On a motor shaft, a brake hub and a ball bearing have to be kept 29 mm apart, face to face. Design the spacer, 3,000 a year.

The shaft there is 15.01 mm. The hub has a 17 mm bore with a 0.5 mm chamfer and a keyway 5 mm wide, so its face starts at 18 mm. The bearing's inner ring is 21.4 mm across at its shoulder, and its seal begins just outside that. A fixed magnet with a 23 mm bore surrounds the spacer, which turns at 4,500 rpm. A nut on the shaft's tail clamps the whole row; allow 5 kN through the spacer. It slides on by hand, in a dry, closed motor.

The spacer only carries compression, so it is a plain ring turned from 11SMnPb30 bar, which cuts quickly. It is oiled only for storage and degreased before it is fitted: a brake lining surrounds its hub end, and oil flung off at 4,500 rpm would weaken the brake. In the dry, closed motor the bare steel needs no other protection.

Its outside is 20 mm. That stays below the bearing's 21.4 mm shoulder, so it can't rub the seal, and leaves 1.5 mm to the fixed magnet. The 15.1 mm bore slides over the shaft by hand.

The edges have only 0.3 mm chamfers, because the hub's face is narrow. Contact there runs from 18 to 19.4 mm, about 38 mm² after the keyway, so 5 kN gives 5,000 / 38 = 132 MPa. A smaller outside would soon use up that ring. The length is the full 29 mm.

The part in CadQuery (millimetres):

```python
"""Hub sleeve."""

import cadquery as cq

REAR_BEARING, REAR_BEARING_AT = (15, 35, 11), 210  # 6202, floats on a wave spring
HUB_AT = 168
HUB_L = 13
SLEEVE_D = 20


def make_ring(bore, d, length, edge=0.0):
    """A ring that stands on z = 0, with its four edges chamfered."""
    ring = cq.Workplane("XY").circle(d / 2).circle(bore / 2).extrude(length)
    if edge:
        ring = ring.edges("%CIRCLE").chamfer(edge)
    return ring


HUB_SLEEVE = (REAR_BEARING[0] + 0.1, SLEEVE_D, REAR_BEARING_AT - HUB_AT - HUB_L, 0.3)

result = make_ring(*HUB_SLEEVE)
```
